Design the pinion on the shoulder motor of a robot arm. The motor gives 16.1 N m rated and 32.2 N m at peak, in both directions, at up to 2,240 rpm.

The datum is the end face of the motor's shaft, with distances counted outward. The shaft is 28 mm thick and has a plain central bore, 15 mm in diameter, with a flat floor 29 mm deep. The pinion drives a wheel of 223 teeth, module 1, pressure angle 25°, profile shift −0.4, on a centre distance of 120 mm. The wheel's teeth lie from 4.5 to 24.5 mm out, and the wheel floats 4 mm either way along its axis. A housing wall stands 30 mm out. Everything runs in oil. We build 1,200 arms a year, and the pinion has to last as long as the motor.

The centre distance leaves 2 × 120 − 223 = 17 teeth, with a shift of +0.4 to match the wheel. The shift also thickens the teeth at their root.

The teeth run from 1.2 to 28 mm out, which covers the floating wheel to within 0.7 mm and stays 2 mm off the wall.

A 15.02 mm shank goes into the bore as a shrink fit and stops on its floor. With 0.02 mm of interference and friction of 0.12 it holds about 115 N m, so no key weakens it. The shank is just thinner than the teeth's root circle of 15.3 mm.

Bending decides. At peak the tooth force is 32.2 / 0.0085 / cos 25° = 4.2 kN. Acting 14.5 mm out, it gives 182 MPa in the shank, and about 230 MPa at the end of the float. A 1.2 mm fillet therefore joins teeth and shank, clear of the bore's mouth.

16MnCr5 is turned, hobbed, case-hardened for the flanks, and ground on the shank.

The part in build123d (millimetres):

```python
"""Shoulder pinion. The end face of the motor's shaft is z = 0, and z points into the shaft, so the teeth lie at negative z."""

import functools
import math
from dataclasses import dataclass, replace
from build123d import *

CLEARANCE = {3: 3.4, 4: 4.5, 5: 5.5, 6: 6.6, 8: 9, 10: 11, 12: 13.5, 16: 18.5}
COUNTERBORE = {3: 6.5, 4: 8, 5: 10, 6: 11, 8: 15, 10: 18, 16: 36}
PITCH = {3: 0.5, 4: 0.7, 5: 0.8, 6: 1, 8: 1.25, 10: 1.5, 12: 1.75, 16: 2}
CENTRE = (0, 0)
LEAD_IN = 0.5
PINION_SHRINK = 0.02
BACKLASH, GROWTH = 0.03, 0.001  # each spur gear's share of the backlash, in modules, beyond the most that it grows in the quench


def polar(r, angle, about=CENTRE):
    return about[0] + r * math.cos(math.radians(angle)), about[1] + r * math.sin(math.radians(angle))


def heading(a, b):
    return math.degrees(math.atan2(b[1] - a[1], b[0] - a[0]))


def ring(r, count, start=0, about=CENTRE):
    return [polar(r, start + 360 * k / count, about) for k in range(count)]


def discs(r, *spots):
    """An outline is a list of discs (u, v, r), counter-clockwise, with a band drawn tight round them."""
    return [(*spot, r) for spot in spots or [CENTRE]]


def grown(outline, by):
    return [(u, v, r + by) for u, v, r in outline]


def steps(z, *stations):
    """Corners (d, z) of a turned contour that starts at z: (d, z) is a cylinder up to z, (d0, d1, z) a cone."""
    points = []
    for *ds, end in stations:
        points += [p for p in ((ds[0], z), (ds[-1], end)) if [p] != points[-1:]]
        z = end
    return points


@dataclass(frozen=True)
class Round:
    """A turned shape: its outer and inner contours, the chamfer on its edges, a diameter that has none, and a rounded corner (d, z, radius)."""
    outer: list
    inner: list = ()
    edge: float = LEAD_IN
    sharp: float = 0
    blend: tuple = (0, 0, 0)


@dataclass(frozen=True)
class Gear:
    module: float
    teeth: int
    shift: float = 0
    angle: float = 20  # pressure angle
    addendum: float = 1
    taper: float = 0  # what a tooth gains in thickness for each mm along z
    lead: tuple = (0, 0)  # what is honed off each flank: more at its far end than at its near one, and at both ends for the crown
    dedendum: float = 1.25

    radius = property(lambda g: g.module * g.teeth / 2)
    tip = property(lambda g: g.module * (g.teeth + 2 * g.addendum + 2 * g.shift))
    arcs = property(lambda g: 2 if g.taper > 0 else 1)  # in which a flank follows its involute
    backlash = property(lambda g: 0 if g.taper else round(BACKLASH * g.module + 2 * GROWTH * g.radius * math.tan(math.radians(g.angle)), 2))


def geared(shape, cuts, gear, teeth):
    """A turned piece with its holes, and with spur teeth between two levels."""
    return replace(shape, sharp=gear.tip), cuts, gear, teeth


@dataclass(frozen=True)
class Cut:
    """A machined feature, entered from `side` at `level`.

    drill, tap, ream and seat: holes of diameter `size` at `spots`. mill: an outline `size`, sunk by `depth`;
    only a `band` along its edge holds metal. face: the rectangle `size`, taken down by `depth`.
    spigot: a boss of diameter `size`, with a `band` round it sunk by `depth`.
    """
    kind: str
    size: object
    depth: float
    side: object
    level: float
    spots: list = (CENTRE,)
    through: bool = False
    pitch: float = 0
    band: float = 0
    in_jig: bool = False


def outward(side):
    return -1 if isinstance(side, str) and side[0] == "-" else 1


@dataclass(frozen=True)
class Screws:
    """Screws that come from `side`, clamp `grip`, and enter their threads at `level`."""
    d: int
    length: int
    side: object
    level: float
    grip: float
    spots: list
    standard: str = "ISO4762"

    seat = property(lambda s: s.level + outward(s.side) * s.grip)

    def holes(self, depth=0):
        return Cut("drill", CLEARANCE[self.d], depth or self.grip, self.side, self.seat, self.spots, through=True)

    def sunk(self, depth):
        return Cut("spot", COUNTERBORE[self.d], depth, self.side, self.seat + outward(self.side) * depth, self.spots)

    def tapped(self, through=0):
        return Cut("tap", self.d, through or math.ceil(self.length - self.grip + 1.5 * PITCH[self.d]), self.side, self.level, self.spots,
                   bool(through))


@dataclass(frozen=True)
class Ring:
    """A bought bearing or seal."""
    name: str
    bore: float
    outer: float
    width: float

    seat = property(lambda r: r.outer - (0.03 if "needle" in r.name else 0.01))  # N7 for needles, else J7
    journal = property(lambda r: r.bore + 0.01)  # k5


@dataclass(frozen=True)
class Works:
    """What lies in a motor's case: the diameters of stator and rotor, and the levels between which each part lies."""
    room: float
    core: float
    stator: tuple
    magnets: tuple
    brake: tuple
    resolver: tuple


@dataclass(frozen=True)
class Motor:
    """An AC servo motor with brake, resolver and shaft seal. Its flange lies on z = 0, and its shaft points down."""
    rating: str
    square: float
    length: float
    pilot: float
    snout: float
    circle: float
    screw: int
    shaft: float
    pinion_seat: tuple
    rated: float
    peak: float
    amps: float
    grams: float
    works: Works

    flange = property(lambda m: 1.5 * m.screw)
    shaft_end = property(lambda m: -m.snout - 5)
    cap = property(lambda m: round(0.8 * m.length))
    seal = property(lambda m: MOTOR_SEALS[m.shaft])
    seal_floor = property(lambda m: m.seal.width - m.snout)

    def screws(self, side, level, at):
        return Screws(self.screw, {5: 16, 6: 18, 8: 25}[self.screw], side, level, self.flange, ring(self.circle / 2, 4, 45, at))


@dataclass(frozen=True)
class Train:
    """Two spur stages: motor pinion to intermediate wheel, then intermediate pinion to final wheel."""
    pinion: Gear
    wheel: Gear
    shaft: Gear
    final: Gear

    first = property(lambda t: t.pinion.radius + t.wheel.radius)
    second = property(lambda t: t.shaft.radius + t.final.radius)
    ratio = property(lambda t: t.wheel.teeth / t.pinion.teeth * t.final.teeth / t.shaft.teeth)


MAIN_MOTOR = Motor("2.5 kW", 120, 250, 80, 8, 145, 8, 28, (14, 28), 12.9, 25.8, 6, 12000, Works(102, 60, (25, 141), (35, 130), (170, 202), (210, 230)))
WRIST_MOTOR = Motor("300 W", 60, 122, 40, 11, 70, 5, 14, (8, 16), 0.95, 2.9, 1.5, 1600, Works(51, 30, (12, 67), (17, 63), (83, 94), (102, 112)))
MOTORS = {1: replace(MAIN_MOTOR, snout=75.5),
          2: Motor("3.8 kW", 130, 250, 80, 17, 145, 8, 28, (15, 28), 16.1, 32.2, 8, 17000, Works(120, 76, (18, 160), (29, 149), (182, 214), (220, 238))),
          3: Motor("1 kW", 90, 156, 60, 10, 100, 6, 20, (11, 20), 4.5, 11.4, 3.5, 5300, Works(82, 52, (11, 95), (18, 88), (112, 132), (136, 149))),
          4: WRIST_MOTOR, 5: WRIST_MOTOR, 6: WRIST_MOTOR}
SHIFT, MAIN_SHIFT, MAIN_ANGLE = 0.3, 0.4, 25
SMALL_PINION = Gear(0.8, 13, SHIFT)
PINION_FILLET = 1.2  # between the teeth and the shank of motor pinions 1 to 3, clear of the shrink fit's mouth


def first_pair(module, pinion, wheel):
    return Gear(module, pinion, MAIN_SHIFT, MAIN_ANGLE), Gear(module, wheel, -MAIN_SHIFT, MAIN_ANGLE)


def tapered_pair(module, pinion, wheel, taper, dedendum, lead):
    """Stub teeth, which keep a land at their thin end and a round root at their thick one. The pinion's lead is honed to undo its twist and bow under load."""
    return (Gear(module, pinion, SHIFT, MAIN_ANGLE, 0.8, taper, lead, dedendum),
            Gear(module, wheel, -SHIFT, MAIN_ANGLE, 0.95, -taper, dedendum=dedendum))


SMALL_WHEEL = Gear(0.8, 77, -SHIFT)
TRAINS = {1: Train(*first_pair(1, 16, 146), *tapered_pair(2, 15, 104, 1 / 40, 1.07, (-0.008, 0.012))),
          2: Train(*first_pair(1, 17, 223), *tapered_pair(2.5, 14, 82, 1 / 40, 1.035, (0.008, 0.014))),
          3: Train(*first_pair(0.8, 16, 179), *tapered_pair(1.5, 15, 89, 1 / 50, 1.035, (0.008, 0.014))),
          4: Train(SMALL_PINION, SMALL_WHEEL, Gear(1, 12, SHIFT), Gear(1, 112, -SHIFT))}
SEAL = functools.partial(Ring, "rotary shaft seal NBR")
MOTOR_SEALS = {seal.bore: seal for seal in (SEAL(28, 40, 7), SEAL(20, 30, 5), SEAL(14, 22, 4))}  # keep the gear oil off the brakes


def motor_pinion(axis):
    gear, (shank, reach) = TRAINS[min(axis, 4)].pinion, MOTORS[axis].pinion_seat
    teeth, blend = {1: 24, 2: 28, 3: 21, 4: 19, 5: 30, 6: 19}[axis], PINION_FILLET * (axis < 4)
    # with a fillet, the shank stops on the floor of the rotor's bore
    shape = Round(steps(-teeth, (gear.tip, -blend), (shank + PINION_SHRINK, reach + bool(blend))), blend=(shank + PINION_SHRINK, -blend, blend))
    return geared(shape, [], gear, (-teeth, -blend))


def sheet(side, level=0):
    """The sketch plane at a level along an axis; (u, v) are the other two coordinates, in their order."""
    if isinstance(side, Plane):
        return side.offset(level)
    return {"X": Plane.YZ.offset(level), "Y": Plane.XZ.offset(-level), "Z": Plane.XY.offset(level)}[side[-1]]


def normal(side):
    return (sheet(side, 1).origin - sheet(side).origin) * outward(side)


def on(side, level, spot=CENTRE, turn=0):
    """A place on such a plane, with z pointing to that side and x turned from u toward v."""
    plane = sheet(side, level)
    u, v = polar(1, turn)
    return Plane(plane.from_local_coords(tuple(spot)), plane.x_dir * u + plane.y_dir * v, normal(side)).location


def band(outline):
    """The arcs (centre, radius, from, to) of an outline, counter-clockwise; straight lines join them."""
    if len(outline) == 1:
        return [(outline[0][:2], outline[0][2], 0, 360)]
    leave = [heading(a, b) - math.degrees(math.acos((a[2] - b[2]) / math.dist(a[:2], b[:2])))
             for a, b in zip(outline, outline[1:] + outline[:1])]
    return [(disc[:2], disc[2], leave[k - 1], leave[k - 1] + (leave[k] - leave[k - 1]) % 360) for k, disc in enumerate(outline)]


def drawn(outline):
    """The sketch of an outline."""
    with BuildSketch() as sketch:
        if len(outline) == 1:
            with Locations(outline[0][:2]):
                Circle(outline[0][2])
        else:
            arcs = [[polar(r, angle, centre) for angle in (a, (a + b) / 2, b)] for centre, r, a, b in band(outline)]
            with BuildLine():
                for last, arc in zip(arcs[-1:] + arcs, arcs):
                    Line(last[2], arc[0])
                    ThreePointArc(*arc)
            make_face()
    return sketch.sketch.face()


def polygon(points, radius=0):
    with BuildSketch() as sketch:
        Polygon(*[p[:2] for p in points], align=None)
        for u, v, *r in points:
            if r or radius:
                fillet(sketch.vertices().sort_by_distance((u, v, 0))[0], r[0] if r else radius)
    return sketch.sketch.face()


def pad(side, outline, start, end, draft=0, edge=0, far=None, both_edges=False, mode=Mode.ADD):
    """Extrudes an outline from one level to another. It narrows by the draft, or to the outline `far`; `edge` rounds the far end."""
    near = sheet(side, start) * drawn(outline)
    way = sheet(side, end).origin - sheet(side, start).origin
    with BuildPart() as feature:
        if draft or far:
            loft([near, sheet(side, end) * drawn(far or grown(outline, -way.length * math.tan(math.radians(draft))))], ruled=True)
        else:
            extrude(near, way.length, dir=way)
        if edge:
            ends = feature.faces().sort_by(Axis((0, 0, 0), way))
            fillet(ends[-1].edges() + (ends[0].edges() if both_edges else []), edge)
    add(feature.part, mode=mode)


def pocket(*sizes, **words):
    pad(*sizes, mode=Mode.SUBTRACT, **words)


def slab(side, points, start, end, radius=0, mode=Mode.ADD):
    """Extrudes a polygon from one level to another."""
    way = sheet(side, end).origin - sheet(side, start).origin
    extrude(sheet(side, start) * polygon(points, radius), way.length, dir=way, mode=mode)


def spin(points, place=Location(), mode=Mode.ADD):
    """Revolves a half section (r, z, corner radius if any)."""
    revolve(place * (Plane.XZ * polygon(points)), Axis(place), mode=mode)


def contours(shape):
    """The outer and inner contours of a turned shape as (r, z), with chamfers on their square outside corners, and the ends of the blend."""
    inner = list(shape.inner) or [(0, shape.outer[0][1]), (0, shape.outer[-1][1])]
    loop = [Vector(d / 2, z) for d, z in list(shape.outer) + inner[::-1]]
    broken = []
    for before, corner, after in zip(loop[-1:] + loop, loop, loop[1:] + loop[:1]):
        a, b = corner - before, after - corner
        size = min(shape.edge, a.length / 2.5, b.length / 2.5)
        square = corner.X not in (0, shape.sharp / 2) and size > 0.25 and a.normalized().cross(b.normalized()).Z > 0.99
        if shape.blend[2] and math.dist((2 * corner.X, corner.Y), shape.blend[:2]) < 0.3:
            square, size = True, shape.blend[2]
        broken.append([corner - a.normalized() * size, corner + b.normalized() * size] if square else [corner])
    flat = lambda part: [(round(p.X, 4), round(p.Y, 4)) for points in part for p in points]
    return flat(broken[:len(shape.outer)]), flat(broken[len(shape.outer):])[::-1]


def turned(shape, place=Location(), mode=Mode.ADD):
    outer, inner = contours(shape)
    points, (d, z, radius) = outer + inner[::-1], shape.blend
    if radius:
        k = next(k for k, point in enumerate(points) if abs(math.dist(point, (d / 2, z)) - radius) < 0.001)
        points[k:k + 2] = [(d / 2, z, radius)]
    spin(points, place, mode)


def pilot(cut):
    """The drill that goes before a tap or reamer: diameter and depth."""
    pitch = cut.pitch or PITCH.get(cut.size)
    d, more = {"tap": lambda: (round(cut.size - pitch + 0.01, 1), 2 * pitch), "ream": lambda: (round(cut.size - 0.2, 1), 1.5),
               "drill": lambda: (cut.size, 0)}[cut.kind]()
    return d, cut.depth + (0 if cut.through else more)


def cutters(cut):
    """The rooms that a machined feature takes away."""
    floor = cut.level - outward(cut.side) * cut.depth
    with BuildPart() as tool:
        if cut.kind == "face":
            (u0, v0), (u1, v1) = cut.size
            slab(cut.side, [(u0, v0), (u1, v0), (u1, v1), (u0, v1)], cut.level, floor)
        elif cut.kind == "mill":
            pad(cut.side, cut.size, cut.level, floor)
        elif cut.kind == "spigot":
            r = cut.size / 2
            spin([(r - LEAD_IN, 0), (r, -LEAD_IN), (r, -cut.depth), (r + cut.band, -cut.depth), (r + cut.band, 0)])
        else:
            r = cut.size / 2
            wall = [(r + LEAD_IN, 0), (r, -LEAD_IN)] if cut.kind == "seat" else [(r, 0)]
            wall += [(r, -cut.depth)]
            if cut.kind in ("tap", "ream") and not cut.through:
                d, depth = pilot(cut)
                to_the_point = cut.kind == "ream" and cut.in_jig  # the jig's reamer goes as deep as its drill
                wall[-1:] = [(r, -depth)] if to_the_point else [wall[-1], (d / 2, -cut.depth)]
                wall += [(d / 2, -depth)]
            point = wall[-1][0] * math.tan(math.radians(31 if cut.in_jig else 20)) if cut.kind in ("tap", "ream", "drill") and not cut.through else 0
            spin([(0, 0), *wall, (0, wall[-1][1] - point)])
    return [tool.part] if cut.kind in ("face", "mill") else [on(cut.side, cut.level, spot) * tool.part for spot in cut.spots]


def machine(cuts):
    """Cuts faces, pockets and seats one by one, then the spot faces, then the holes."""
    batches = [[cut] for cut in cuts if cut.kind in ("face", "mill", "seat", "spigot")]
    batches += [[cut for cut in cuts if cut.kind in kinds] for kinds in (["spot"], ["drill", "tap", "ream"])]
    for batch in filter(None, batches):
        add([solid for cut in batch for tool in cutters(cut) for solid in tool.solids()], mode=Mode.SUBTRACT, clean=False)


def flank(gear, backlash):
    """(radius, half the angle of the gap) at the root, and at the ends and middle of each arc of an involute flank."""
    module, teeth, shift, addendum = gear.module, gear.teeth, gear.shift, gear.addendum
    angle, r = math.radians(gear.angle), gear.radius
    base, root, top = r * math.cos(angle), r - module * (gear.dedendum - shift), r + module * (addendum + shift)
    involute = lambda a: math.tan(a) - a
    tooth = (module * (math.pi / 2 + 2 * shift * math.tan(angle)) - backlash) / (2 * r) + involute(angle)
    low = max(base, root)
    radii = [root] * (base > root) + [low + (top - low) * (k / 2 / gear.arcs) ** gear.arcs for k in range(2 * gear.arcs + 1)]
    return [(q, math.degrees(math.pi / teeth - tooth + involute(math.acos(min(base / q, 1))))) for q in radii]


def gap_edges(points, arcs=1):
    """The edges of one gap: down a flank, along the root and up the next flank."""
    up = len(points) - 2 * arcs - 1
    side = lambda first: [Edge.make_three_point_arc(*points[k:k + 3]) for k in range(first, first + 2 * arcs, 2)]
    return [*side(0), *(Edge.make_line(*points[k:k + 2]) for k in range(2 * arcs, up)), *side(up)]


def tooth_outline(gear, z, thinner):
    """All the teeth of a spur gear at one level, with a tooth on the x axis."""
    side = flank(gear, thinner)
    gaps = [[polar(r, (k + 0.5) * 360 / gear.teeth + way * half) for way in (-1, 1) for r, half in side[::way]] for k in range(gear.teeth)]
    edges = []
    for k, gap in enumerate(gaps):
        edges += [Edge.make_three_point_arc(gaps[k - 1][-1], polar(gear.tip / 2, k * 360 / gear.teeth), gap[0]), *gap_edges(gap, gear.arcs)]
    return Pos(0, 0, z) * Wire(edges)


def toothed(gear, start, end, run_out=0):
    """Gives a blank spur teeth between two levels. Tapered teeth have their nominal thickness midway."""
    rim, (slope, crown) = flank(gear, 0)[0][0] - gear.module / 4, gear.lead
    gain = gear.taper * (end - start) / 2 - slope
    near, far = (tooth_outline(gear, z, gear.backlash + 2 * crown + way * gain) for z, way in ((start, 1), (end, -1)))
    if run_out:  # the gaps run out through the fillet behind a pinion
        extrude(Face(Wire.make_circle(gear.tip, Plane.XY.offset(end)), [far]), run_out, dir=(0, 0, 1), mode=Mode.SUBTRACT)
    with BuildPart() as teeth:
        if gear.taper:
            middle = [Face(tooth_outline(gear, (start + end) / 2, 0))] if crown else []
            loft([Face(near), *middle, Face(far)], ruled=not crown, clean=False)
            pocket("Z", discs(rim), start, end)
        else:
            extrude(Face(near, [Wire.make_circle(rim, Plane.XY.offset(start))]), end - start, dir=(0, 0, 1))
    spin([(rim, start), (gear.tip, start), (gear.tip, end), (rim, end)], mode=Mode.SUBTRACT)
    add(teeth.part)


def lathe_piece(shape, cuts=(), gear=None, teeth=()):
    """A turned piece, with its holes, and with spur teeth between two levels."""
    with BuildPart() as piece:
        turned(shape)
        machine(cuts)
        if gear:
            toothed(gear, *teeth, shape.blend[2])
    return piece.part


def through(body, *points):
    return [body.point(*point) for point in points]


result = lathe_piece(*motor_pinion(2))
```
